- Trips an inductive limit sensor when a sprayer's lance goes 3 mm past its lowest working point, and keeps it tripped for the next 23 mm.
- Datum: the lance's flat side face and its centreline. The face ends 45 mm from the centreline; its aluminium wall is 6 mm thick.
- Sensor: face 14.7 mm off the lance, centre 67 mm from the centreline, range 3 mm on steel. A second sensor at 83 mm must not respond.
- A rail's raised seat occupies the face up to 14 mm from the centreline.
- A guide block, reaching out 30 mm, passes over this piece 17 mm off the face.
- No load beyond its own weight and shaking. Wet mist.
- Needed: 60 a year.

An inductive sensor sees steel best, so the cam is S235 although the lance is aluminium. Plate 12.7 mm thick, laid flat on the lance, brings its surface to 2.0 mm from the sensor, inside the 3 mm range. It also lets the guide block pass 4.3 mm above.

The cam starts 15 mm from the centreline, 1 mm clear of the rail's seat, and reaches out to 73 mm. That is 6 mm past the limit sensor's centre and 10 mm short of the other one. It is 50 mm long along the travel, so the sensor stays covered through the last 23 mm of overtravel.

Two M5 screws, 28 mm apart, hold it 24 mm from the centreline, where the lance has a wall to thread into. Their heads are countersunk, because the guide block runs over them.

The outline is laser-cut, then countersunk and tumbled. Zinc plating protects it without the thickness of a paint coat in the sensor gap.

CAD program (build123d, mm):

```python
"""Upper cam. Reaches the limit track only, at the lance's lowest."""

from build123d import *

X = Vector(1, 0, 0)
THICK_PLATE = 12.7
G18, G14, G38, G12 = 9.728, 13.157, 16.662, 20.955  # pipe threads G1/8, G1/4, G3/8, G1/2
PITCH = {3: 0.5, 4: 0.7, 5: 0.8, 6: 1, 7: 1, 8: 1.25, 10: 1.5, 12: 1.75, 16: 1.5, 30: 1.5, G18: 0.907, G14: 1.337, G38: 1.337, G12: 1.814}
CLEAR = {3: 3.4, 4: 4.5, 5: 5.5, 6: 6.6, 8: 9, 10: 11, 12: 13.5}
COUNTERBORE = {6: 11, 8: 14, 10: 18, 12: 20}
REAM_STOCK, REAM_SHORT = 0.5, 0.6  # a reamer stops short of a flat floor
TRACKS = (7, 23)
FLAG_LONG = 50
BEAM_W = 120
BEAM_NEAR = -BEAM_W / 2
UPPER_CAM_SCREWS = [(-24, -14), (-24, 14)]


def on_x(x, points):
    return [Vector(x, y, z) for y, z in points]


def corners(u0, u1, v0, v1):
    return [(u0, v0), (u1, v0), (u1, v1), (u0, v1)]


def outline(plane, points, radius=0):
    """A polygon on a plane, with its corners rounded."""
    area = sum(a[0] * b[1] - a[1] * b[0] for a, b in zip(points, [*points[1:], points[0]]))
    with BuildSketch(plane) as sketch:
        Polygon(*(points if area > 0 else points[::-1]), align=None)
        if radius:
            fillet(vertices(), radius)
    return sketch.sketch


def tap_drill(size):
    core = size - PITCH[size]
    return round(core, 1) if core < 13 else round(core * 2) / 2


def hole(kind, spots, way, d, depth=0):
    """Holes from each spot along way. Kinds: through, blind, flat, ream, flat ream, bore, sink, tap (blind) and tap through."""
    wall = [(d / 2, 0), (d / 2, depth), (0, depth + (0.3 * d if kind == "blind" else 0))]
    if kind == "sink":
        wall = [(d / 2, 0), (0, d / 2)]
    if kind == "flat ream":
        wall = [(d / 2, 0), (d / 2, depth - REAM_SHORT), ((d - REAM_STOCK) / 2, depth - REAM_SHORT), ((d - REAM_STOCK) / 2, depth), (0, depth)]
    if kind == "tap":
        core, floor = tap_drill(d), depth + 3 * PITCH[d]
        wall = [*wall[:2], (core / 2, depth), (core / 2, floor), (0, floor + 0.3 * core)]
    tool = Solid.revolve(Face(Wire.make_polygon([(r, 0, s) for r, s in [(0, 0), *wall]])), 360, Axis.Z)
    add([tool.moved(Plane(spot, z_dir=way).location) for spot in spots], mode=Mode.SUBTRACT)


def screw_holes(spots, way, size, depth, sunk=0, countersunk=False):
    """Clearance holes, plain, counterbored or countersunk."""
    if sunk:
        hole("flat", spots, way, COUNTERBORE[size], sunk)
    hole("through", [spot + way * sunk for spot in spots], way, CLEAR[size], depth - sunk)
    if countersunk:
        hole("sink", spots, way, 2.24 * size)


with BuildPart() as cam:
    extrude(outline(Plane.YZ, corners(BEAM_NEAR - TRACKS[0] - 6, -15, -FLAG_LONG / 2, FLAG_LONG / 2), 3), THICK_PLATE)
    screw_holes(on_x(THICK_PLATE, UPPER_CAM_SCREWS), -X, 5, THICK_PLATE, countersunk=True)

result = cam.part
```
